Design the front of a flameproof camera pod. Datum: centre of the pod's front face, y sideways, z up.

The face is a lozenge with corners (±56, ±54) and (±148, ±17), radius 12, wall 3. The seat lies 0.5 outside the inner wall, 13 deep, stepping round M5 threads at (±108, ±27) and (0, ±48). Each thread has a 7 mm sleeve, 6.8 proud, that must tie the walls. The squeezed gasket is 0.8.

Two cameras at y ±52 fasten from behind with four M3 screws each, at 45° on 84 mm circles. Their noses reach 12 mm ahead of the gasket, and each needs 68 clear. Windows are 76 × 8; the one at 52 also has a step, 67.8 × 5, in front, and the one at −52 gets a guard, 76 × 2, there. A ring, 76 × 13, stands between each camera's flange and its window, and backs the window against knocks. Lamps M20 × 1.5 go at y ±122.

Test pressure 1 MPa; flame path at least 12.5 long, gap 0.3 at most. Knocks, dust, no light alloy. 100 a year.

Pressure should seat the windows and not push them out, so they go in from behind. Each camera gets a barrel, 96 across and 20 high, on a 6 mm plate. A 76.2 bore runs 21 deep from the rear, past the camera's nose, to a ledge round the 68 mm opening. The ledge is 5 thick, or 3 behind the guard's recess. At 1 MPa a window presses with 4.5 kN, about 20 N/mm round the ledge, which bends the thin one with some 27 MPa.

Plate and barrels are one investment casting in stainless 304, which saves two more flameproof joints. The lip is milled to 0.1 of play and is 13.5 long. Less the gasket's 0.8 it enters by 12.7 mm, over the 12.5 asked, and ends 0.3 short of the seat's floor. At 13.8 it would take the seat's whole depth, and a lip a trace too long would hold the plate off its gasket. Six holes reamed to 7.05 fit the sleeves and hold the pod's walls in; 6 mm of plate and the gasket match their height. Bosses behind the lamps bring their thread to 10 mm.

The part in CadQuery (millimetres):

```python
"""Face plate. In one piece with both barrels. Its lip is the flame path, and its reamed holes hold the pod's walls in; the windows are cemented in from behind, so that pressure seats them.
The origin is the middle of the plate's rear face, 0.8 ahead of the pod's front face; x is the brief's y, y is its z, and z points forward."""

import math
import cadquery as cq

PITCH = {3: 0.5, 4: 0.7, 5: 0.8, 6: 1, 8: 1.25, 10: 1.5, 12: 1.75, 16: 2}
GASKET_GAP = 0.8
RUN_OUT = 3
FLAME_PATH = 13
SPIGOT_PLAY = 0.1
SPIGOT_T = 2.5
SEAT_STOCK = 0.5
SPIGOT_L = FLAME_PATH + GASKET_GAP - 0.3  # ends 0.3 short of the seat's floor, which leaves a flame path of 12.7
CAST_WALL = 3
SLEEVE_PLAY = 0.05
CAMERA_R = 54
WING_HALF = 148
WING_H = 17
FACE_T = 6
LENS_Y, BARREL_D, BARREL_L, BARREL_BORE = 52, 96, 20, 68
LENS_D, LENS_T, LENS_LIP, BARREL_CIRCLE = 76, 8, 5, 84
LENS_Z = FACE_T + BARREL_L - LENS_LIP - LENS_T
FACE_SCREWS = [(y, z) for y in (-108, 108) for z in (-27, 27)] + [(0, -48), (0, 48)]
FACE_SLEEVE_D = 7
FILL_LAMP_Y, FILL_LAMP_THREAD, GUARD_T = 122, 10, 2
Z = cq.Vector(0, 0, 1)
SIDES = (-1, 1)


def polar(r, angle):
    return r * math.cos(math.radians(angle)), r * math.sin(math.radians(angle))


def circle_of(d, count, start=0):
    return [polar(d / 2, start + 360 * k / count) for k in range(count)]


def outline(points, r=0):
    """A polygon; a third number on a point, or r, rounds that corner."""
    corners = [cq.Vector(p[0], p[1], 0) for p in points]
    face = cq.Face.makeFromWires(cq.Wire.makePolygon(corners, close=True))
    radii = [p[2] if len(p) > 2 else r for p in points]
    for radius in sorted(set(radii) - {0}):
        places = [at for at, size in zip(corners, radii) if size == radius]
        face = face.fillet2D(radius, [v for v in face.Vertices() if any((v.Center() - at).Length < 0.001 for at in places)])
    return cq.Workplane(face.outerWire()).toPending()


def shifted(points, by):
    """The closed polyline moved to its left, with mitred corners."""
    moved, n = [], len(points)
    for k, p in enumerate(points):
        legs = [(points[i], points[(i + 1) % n]) for i in (k - 1, k)]
        normals = [cq.Vector(a[1] - b[1], b[0] - a[0], 0).normalized() for a, b in legs]
        mitre = (normals[0] + normals[-1]) * (by / (1 + normals[0].dot(normals[-1])))
        moved.append((p[0] + mitre.x, p[1] + mitre.y))
    return moved


def studs(z, points, d, height):
    """Round bars that start at z; a negative height points backward."""
    return cq.Workplane("XY", origin=(0, 0, z)).pushPoints(points).circle(d / 2).extrude(height)


def with_columns(corners, screws, d):
    """A room's corners, counter-clockwise, with a column round each screw of that size that stands at a wall."""
    points = []
    for a, b in zip(corners, [*corners[1:], corners[0]]):
        start = cq.Vector(a[0], a[1], 0)
        wall = cq.Vector(b[0], b[1], 0) - start
        along = wall.normalized()
        inward = Z.cross(along)
        points.append(a)
        offsets = [cq.Vector(y, z, 0) - start for y, z in screws]
        for station, reach in sorted((at.dot(along), at.dot(inward)) for at in offsets):
            if 0 < reach < d and 0 < station < wall.Length:
                column = [(-d - 3.5, 0), (-d - 0.5, reach + d + 1), (d + 0.5, reach + d + 1), (d + 3.5, 0)]
                points += [(start + along * (station + u) + inward * v).toTuple()[:2] for u, v in column if v or 3 < station + u < wall.Length - 3]
    return points


def spigot(room):
    """The lip with which a cover enters the milled seat round that room."""
    outside = outline(room, r=4).offset2D(SEAT_STOCK - SPIGOT_PLAY).extrude(-SPIGOT_L)
    inside = outline(shifted(room, SPIGOT_T - SEAT_STOCK + SPIGOT_PLAY), r=4.2).extrude(-SPIGOT_L)
    return outside.cut(inside)


def lozenge_corners(inset):
    """The corners of the camera pod's cross-section."""
    half = [(LENS_Y + 4, -CAMERA_R), (WING_HALF, -WING_H), (WING_HALF, WING_H), (LENS_Y + 4, CAMERA_R)]
    return [(y, z, 12 - inset) for y, z in shifted(half + [(-y, -z) for y, z in half], inset)]


def pod_mouth():
    return with_columns(lozenge_corners(CAST_WALL), FACE_SCREWS, 5)


LENS_AXES, FILL_LAMPS = [(side * LENS_Y, 0) for side in SIDES], [(side * FILL_LAMP_Y, 0) for side in SIDES]


def face_plate_casting():
    top = FACE_T + BARREL_L
    return (
        outline(lozenge_corners(0))
        .extrude(FACE_T)
        .union(studs(FACE_T, LENS_AXES, BARREL_D, BARREL_L))
        .faces(">Z")
        .edges()
        .chamfer(3)
        .union(spigot(pod_mouth()))
        .union(studs(0, FILL_LAMPS, 26, FACE_T - FILL_LAMP_THREAD))
        .cut(studs(top, LENS_AXES, BARREL_BORE, -top))
        .cut(studs(top, LENS_AXES[:1], LENS_D + 0.2, -GUARD_T))
    )


lens_seat_d = LENS_D + 0.2
barrel_taps = [(y + dy, z) for y, _ in LENS_AXES for dy, z in circle_of(BARREL_CIRCLE, 4, 45)]

plate = (
    face_plate_casting()
    .cut(studs(FACE_T, FILL_LAMPS, 20, -FILL_LAMP_THREAD))  # M20 x 1.5
    .cut(studs(FACE_T, FACE_SCREWS, FACE_SLEEVE_D + SLEEVE_PLAY, -FACE_T))
    .cut(studs(0, LENS_AXES, lens_seat_d, LENS_Z + LENS_T))
)

# lead-in of the lens seats
plate = (
    plate.edges("%CIRCLE")
    .filter(lambda e: abs(e.Center().z) < 0.001 and abs(e.radius() - lens_seat_d / 2) < 0.001)
    .chamfer(0.5)
)

# Threads of that depth in holes drilled so many pitches deeper.
plate = plate.cut(studs(0, barrel_taps, 3, 8.5)).cut(studs(0, barrel_taps, 3 - PITCH[3], 8.5 + RUN_OUT * PITCH[3]))

result = plate
```
